The shaft of this motor pushes and pulls a load, so its bearings may have no end play. Design the ring that sets and holds them from the rear.

The aluminium rear cap has an M20 × 0.5 thread, open at its rear face and 3.5 deep. Measured from that face, the bearing's outer ring lies nominally 2.5 down. Its flat land runs from 16.6 to 18.4 mm across. Inside it are a recessed shield and the inner ring, 9.2 across, which turns with the shaft. The shaft's end stands 1 mm out of the bearing.

Assembly needs about 25 N of preload, set by turning; thrust adds up to 150 N. The setting is then secured with thread locker. Build 1,500 a year.

A spring would yield once thrust passed its preload, so a solid threaded ring does the job. It is turned from free-cutting steel and blackened; steel runs in the cap's fine aluminium thread with less risk of seizing than aluminium would.

Thread and bearing face are cut in one chucking, so the face presses squarely on the outer ring. The ring is 2.4 mm thick and lies 0.1 mm below the cap's rear face at the nominal position. After its 0.3 mm chamfers it keeps between three and four full turns of thread, ample for 175 N.

The 10.5 mm bore clears the turning inner ring by 0.65 mm all round and lets the shaft's end through. Two 2 mm holes, 15 mm apart, take a pin driver, since the ring lies sunk in the cap, where a spanner cannot grip it.

The part in CadQuery (millimetres):

```python
"""Lock ring. z = 0 bears on the rear bearing's outer ring; a pin driver turns it."""

import cadquery as cq

EDGE = 0.3                                  # broken edges and lead-ins
SHAFT_HOLE = 10.5
LOCK_D = 20
LOCK_T = 2.4
LOCK_HOLE, LOCK_HOLE_SPAN = 2, 15


def pair(span, middle=0):
    return [middle - span / 2, middle + span / 2]


LOCK_HOLES = [(x, 0) for x in pair(LOCK_HOLE_SPAN)]


result = (
    cq.Workplane("XY")
    .circle(LOCK_D / 2)
    .extrude(LOCK_T)
    .faces("<Z or >Z")
    .edges()
    .chamfer(EDGE)
    .cut(cq.Workplane("XY").circle(SHAFT_HOLE / 2).extrude(LOCK_T))
    .cut(cq.Workplane("XY").pushPoints(LOCK_HOLES).circle(LOCK_HOLE / 2).extrude(LOCK_T))
)
```
